On the right flank of a robotic mower's black chassis goes a coloured accent strip, between the end of the bumper at x -322 and about x -200 (x rearward from the rear axle, z up from the ground). The bumper stands 4 mm proud of the wall. The cover's seam runs above, at z 131 near the bumper and 145 at x -222. The chassis wall is 3.5 mm thick, curves in plan and leans about 3° inward toward the ground. It has two 4 mm holes, at x -290, z 123 and x -228, z 131, where its face lies 197 and 202 mm from the middle. The strip rubs along fences and hedges with up to 114 N, the most that the wheels can push, in sun and rain. 100,000 are needed a year.

Colour that lasts in the sun, on a piece that gets scraped, calls for a plastic coloured right through: ASA, injection moulded. Paint would show the first scratch.

The strip is about 100 mm long and 10 mm high, and rises with the seam above it. Its outer face stands 4 mm off the wall, level with the bumper, so it doesn't catch where the bumper ends. Its back follows the wall's curve with 0.1 mm left for adhesive.

Two 3.9 mm pegs drop into the holes. They place the strip while the glue sets. If the bond fails, they carry the rubbing only as long as the fence presses the strip to the wall: 114 N over two pegs of 11.7 mm² is 4.9 MPa in shear. They don't hold it on: smooth and 0.1 mm loose, they slide out, and a strip without its glue falls off. The bond has an easy task, though: 114 N over about 1000 mm² is 0.11 MPa. They taper by 0.6° and end about level with the wall's inner face.

The edges have 4° of draft, and the mould parts along the hidden back.

The part in CadQuery (millimetres):

```python
"""Right strip."""

import math
import cadquery as cq

TUB = [(-416, 0, 130, 2, 7), (-414, 48, 130, 2, 7), (-408, 90, 130, 2, 7), (-396, 120, 128, 2, 7), (-378.5, 148, 127, 2, 6), (-354, 171.5, 127, 2, 7),
       (-323, 189.5, 130, 2, 10), (-275, 199.5, 138, 3, 13), (-222, 203, 145, 3, 14), (-184, 202, 150, 3, 14), (-161.5, 193, 155, 3, 12),
       (-144.5, 171, 166, 3, 7), (-127.5, 143, 176, 3, 4), (-109, 121, 182, 4, 4), (-78, 107.5, 184, 6, 4), (-10, 89.5, 190, 8, 4),
       (50, 73.5, 195, 7, 4), (112, 56.5, 200, 5, 4)]
SKIRT_Z = 54
KNEE_Z = 88
STRIP = [(-304, 121.5), (-214, 132.5)]  # points (x, z) near the strip's ends; its outline runs 3 to 7 past them
STRIP_PEGS = [(-290, 197, 123), (-228, 202, 131)]


def tan(degrees):
    return math.tan(math.radians(degrees))


def outline(corners, radius, grow, y):
    """A closed wire in (x, z) with rounded corners, moved outward by grow."""
    return (
        cq.Workplane("XZ", origin=(0, y, 0))
        .polyline(corners).close()
        .offset2D(-radius)
        .offset2D(radius + grow)
        .val()
    )


def chords(points):
    run = [0.0]
    for a, b in zip(points, points[1:]):
        run.append(run[-1] + (b - a).Length)
    return run


def sampled(points, run, parts=2):
    """Points, tangents and parameters along a spline through the points."""
    curve = cq.Edge.makeSpline(points, parameters=run)
    marks = [a + (b - a) * k / parts for a, b in zip(run, run[1:]) for k in range(parts)] + run[-1:]
    return [curve.positionAt(u, mode="parameter") for u in marks], [curve.tangentAt(u, mode="parameter") for u in marks], marks


def tub_ring(z, inset):
    """The chassis wall's outline at one height."""
    line = [cq.Vector(x, y, 0) for x, y, *_ in TUB]
    whole = [cq.Vector(p.x, -p.y, 0) for p in line[:0:-1]] + line
    run, row = chords(whole), []
    for p, way, (_, _, top, lean, tuck) in zip(whole, sampled(whole, run, 1)[1], TUB[:0:-1] + TUB):
        drawn_in = (top - max(z, KNEE_Z)) * tan(lean) + tuck * max(KNEE_Z - z, 0) / (KNEE_Z - SKIRT_Z)
        row.append(p + cq.Vector(way.y, -way.x, 0) * drawn_in + cq.Vector(0, 0, z))
    points, ways, marks = sampled(row, run)
    row = [p + cq.Vector(w.y, -w.x, 0) * inset for p, w in zip(points, ways)]
    return cq.Wire.assembleEdges([cq.Edge.makeSpline(row, parameters=marks), cq.Edge.makeLine(row[-1], row[0])])


def tub(inset=0.0):
    """The chassis as a solid block, or what lies so far inside its wall."""
    return cq.Solid.makeLoft([tub_ring(z, inset) for z in (SKIRT_Z + inset, KNEE_Z, 230)], True)


(x0, z0), (x1, z1) = STRIP
corners = [(x0 - 5, z0 - 5.5), (x1 + 7, z1 - 4.5), (x1 + 3, z1 + 5), (x0 - 5, z0 + 4.5)]
block = cq.Solid.makeLoft([outline(corners, 3, 0.8, 190), outline(corners, 3, 0.8 - 20 * tan(4), 210)], True)
strip = cq.Workplane(obj=block).intersect(cq.Workplane(obj=tub(-4))).cut(cq.Workplane(obj=tub(-0.1)))
for x, y, z in STRIP_PEGS:
    peg = cq.Solid.makeCone(3.9 / 2, 3.9 / 2 - 6 * tan(0.6), 6, cq.Vector(x, y + 2, z), cq.Vector(0, -1, 0))
    strip = strip.union(cq.Workplane(obj=peg))

result = strip
```
